Inside a hollow lift mast, a servo motor drives a ball screw through a jaw coupling. Design the piece that holds motor and screw bearing in line and passes their forces to the mast.

Heights are from the bearing unit's mounting face, upward on the screw's axis. The unit has a 40 mm pilot, 17 long, and four M5 holes on a 50 mm circle. The screw's 12 mm end reaches up to 47 mm. The motor above is 60 mm square, with a 50 mm pilot 3 mm high, four M5 holes on a 70 mm circle and a shaft 30 mm long. The coupling is 30 mm across and 35 long, with a set screw 9.5 mm either side of its middle.

The cavity is 62 mm deep and 68 wide, and the screw's axis runs down its middle. Its front wall is 6 mm thick; a 28 mm slot runs down the back. The lift force peaks at 850 N. Forty a year.

The two shaft ends set the height: 47 + 30 mm and 3 mm between them make 80. A 40.02 mm bore runs right through, which locates the bearing unit below and gives the 30 mm coupling its room. A 50.02 mm seat, 4 mm deep, locates the motor on top. Both are cut in a solid block of 6061-T6, so the shafts stay in line whatever the mast's own accuracy.

The block is 64 by 61 mm. Its front lies against the mast's front wall, and 1 mm stays free behind, so it slides in. Four M6 threads in the front take screws through that wall. At about 5 kN each and a friction of 0.15 they hold 3 kN, against 850 N.

Two 9 mm holes in the back, at 39 and 58 mm, face the mast's slot. Through them a key reaches the coupling's set screws with everything in place. It is milled in two clampings, and the sides are drilled in a jig.

The part in build123d (millimetres):

```python
"""Motor block."""

import math
from functools import cache
from build123d import *

BACK = Vector(0, 1, 0)
UP = Vector(0, 0, 1)
FRONT = -BACK
DOWN = -UP
SIDES = (-1, 1)
CUT = Mode.SUBTRACT
PITCH = {3: 0.5, 4: 0.7, 5: 0.8, 6: 1, 8: 1.25, 16: 2}
TAP_DRILL = {3: 2.5, 4: 3.3, 5: 4.2, 6: 5, 8: 6.8, 16: 14}
LEAD_IN = 0.5
SERVO = 60
SERVO_PILOT = 50
SERVO_PCD = 70
MAST_CAVITY = (76, 62)
MOTOR_BLOCK_H = 80
SUPPORT_PILOT = 40
SUPPORT_PCD = 50
MOTOR_BLOCK_SCREWS, LIFT_SET_SCREWS = [(x, z) for x in (-24, 24) for z in (26, 54)], (39, 58)


def facing(point, way):
    return Location(Plane(origin=point, z_dir=way))


def square(size, centre=(0, 0)):
    return [(centre[0] + u * size / 2, centre[1] + v * size / 2) for u in SIDES for v in SIDES]


def on_circle(diameter):
    return square(diameter / math.sqrt(2))


def boss(diameter, height, feet=((0, 0, 0),), way=UP, mode=Mode.ADD):
    with Locations(*(facing(foot, way) for foot in feet)):
        Cylinder(diameter / 2, height, align=(Align.CENTER, Align.CENTER, Align.MIN), mode=mode)


def drill(diameter, depth, mouths, face):
    boss(diameter, depth, mouths, -face, CUT)


def chamfer_mouth(diameter, size, mouths, face):
    with Locations(*(facing(mouth, -face) for mouth in mouths)):
        Cone(diameter / 2 + size, diameter / 2, size, align=(Align.CENTER, Align.CENTER, Align.MIN), mode=CUT)


def seat(diameter, depth, mouths, face):
    """A bore that locates something, with its lead-in."""
    drill(diameter, depth, mouths, face)
    chamfer_mouth(diameter, LEAD_IN, mouths, face)


def tap(size, depth, mouths, face):
    """A blind thread, drilled three pitches deeper. A through thread is a plain hole of its major diameter."""
    drill(size, depth, mouths, face)
    drill(TAP_DRILL[size], depth + 3 * PITCH[size], mouths, face)


@cache
def make_motor_block():
    """Lines the lift motor up with the ball screw's support unit."""
    front = -MAST_CAVITY[1] / 2
    with BuildPart() as motor_block:
        with BuildSketch():
            with Locations((0, front)):
                RectangleRounded(64, SERVO + 1, 2, align=(Align.CENTER, Align.MIN))
        extrude(amount=MOTOR_BLOCK_H)
        seat(SUPPORT_PILOT + 0.02, MOTOR_BLOCK_H, [(0, 0, 0)], DOWN)
        seat(SERVO_PILOT + 0.02, 4, [(0, 0, MOTOR_BLOCK_H)], UP)
        tap(5, 12, [(x, y, MOTOR_BLOCK_H) for x, y in on_circle(SERVO_PCD)], UP)
        tap(5, 12, [(x, y, 0) for x, y in on_circle(SUPPORT_PCD)], DOWN)
        tap(6, 12, [(x, front, z) for x, z in MOTOR_BLOCK_SCREWS], FRONT)
        drill(9, 12, [(0, SERVO / 2, z) for z in LIFT_SET_SCREWS], BACK)
    return motor_block.part


result = make_motor_block()
```
